- Protects the lens of a drone's camera and stays on without screws.
- Datum: lens axis, x forward, x 0 abreast of the tilt screws.
- Camera body: 20 wide, 19.5 high, from x -8.7 to 5.8. Lens barrel 17.4 mm across to x 12.3; glass to 12.5; view 155°.
- Side supports bear on the body's flanks up to x 5.8; keep these bare.
- Two stops touch the back at 2 to 5.4 mm either side of the middle, and a cable leaves there.
- With the camera level, the frame lies 13 mm below the axis, and the camera's mount can sink 1.5 mm.
- Knocks from walls and ground; outdoors.
- Soft plastics cannot be printed here; 2,000 a year.

The flanks and the middle of the back are taken, which leaves the top, the bottom and two strips of the back. So two bands, 1.4 mm thick at the back, run over the body and round it, 11.6 mm apart at the front. They are moulded 0.15 mm short and stretch on. TPU allows this, and lets the part strip off its core.

The face stands at x 13.5, 1 mm ahead of the glass, so a flat surface meets the hood first. Round the lens it opens into a dish; seen from the front of the glass, its rim lies about 85 degrees off the axis, outside the 77.5 of the view. The chin stops 11.4 mm below the axis: 1.6 mm above the frame, just more than the 1.5 mm of travel. The brow, with more room, rises 13 mm.

The part in CadQuery (millimetres):

```python
"""Camera hood. About the lens's axis, x = 0 abreast of the pivot. Two bands are stretched over the camera's back, and hold the face on its lens."""

import math
import cadquery as cq

STRETCH, SOFT_LEAD_IN, SOFT_DRAFT = 0.15, 0.6, 1  # the bands are moulded STRETCH short of the camera's height and depth
CAMERA_W = 20
CAMERA_H = 19.5
CAMERA_BACK = -8.7
CAMERA_FRONT = 5.8
LENS_D = 17.4
LENS_FRONT = 12.3
HOOD_FRONT, HOOD_BROW, HOOD_SIDE, HOOD_BAND_W, HOOD_WINDOW_W, HOOD_BAND_T = 13.5, (8, 13), (12, 8), 17, 11.6, 1.4
HOOD_CHIN = (9, -11.4)  # 1.6 above the frame, so that the level camera can sink 1.5 with its mount


def camera_room():
    """What the hood's two bands close round, seen from the side."""
    depth = CAMERA_FRONT - CAMERA_BACK - STRETCH
    return cq.Workplane("XY").box(depth, 3 * CAMERA_W, CAMERA_H - STRETCH).translate((CAMERA_FRONT - depth / 2, 0, 0))


face = [HOOD_CHIN, (HOOD_SIDE[0], -HOOD_SIDE[1]), HOOD_SIDE, HOOD_BROW]
face += [(-y, z) for y, z in face[::-1]]
back, high = CAMERA_BACK + STRETCH - HOOD_BAND_T, (CAMERA_H - STRETCH) / 2 + HOOD_BAND_T
band = [(CAMERA_FRONT, HOOD_BROW[1] - 0.7), (back, high), (back, -high), (CAMERA_FRONT, HOOD_CHIN[1])]
lean = (CAMERA_FRONT - back) * math.tan(math.radians(SOFT_DRAFT))

band_sides = (
    cq.Workplane("XY")
    .polyline([(CAMERA_FRONT, HOOD_WINDOW_W / 2), (CAMERA_FRONT, HOOD_BAND_W / 2), (back, HOOD_BAND_W / 2 - lean), (back, HOOD_WINDOW_W / 2 + lean)])
    .close()
    .extrude(CAMERA_H, both=True)
    .mirror("XZ", union=True)
)
bands = (
    cq.Workplane("XZ")
    .polyline(band)
    .close()
    .extrude(HOOD_BAND_W / 2, both=True)
    .edges("|Y and <X")
    .fillet(HOOD_BAND_T)
    .edges("|Y and >X")
    .fillet(0.01)
    .intersect(band_sides)
    .cut(camera_room())
)

front = (
    cq.Workplane("YZ", origin=(CAMERA_FRONT, 0, 0))
    .placeSketch(cq.Sketch().polygon(face + face[:1]).vertices().fillet(1.2))
    .extrude(HOOD_FRONT - CAMERA_FRONT, taper=SOFT_DRAFT)
)
cheeks = (
    cq.Workplane("XY")
    .polyline([(HOOD_FRONT, 7), (HOOD_FRONT - 2.6, 13), (HOOD_FRONT + 1, 13), (HOOD_FRONT + 1, 7)])
    .close()
    .extrude(20, both=True)
    .mirror("XZ", union=True)
)

# the lens's bore and the dish round it
bore = LENS_D / 2
lens = (
    cq.Workplane("XY")
    .polyline([
        (CAMERA_FRONT, 0),
        (CAMERA_FRONT, bore + SOFT_LEAD_IN),
        (CAMERA_FRONT + 1.3, bore),
        (LENS_FRONT - 0.8, bore + 0.1),
        (LENS_FRONT - 0.8, bore + 0.9),
        (HOOD_FRONT, bore + 1.9),
        (HOOD_FRONT, 0),
    ])
    .close()
    .revolve(360, (0, 0, 0), (1, 0, 0))
)

result = bands.union(front).cut(cheeks).cut(lens)
```
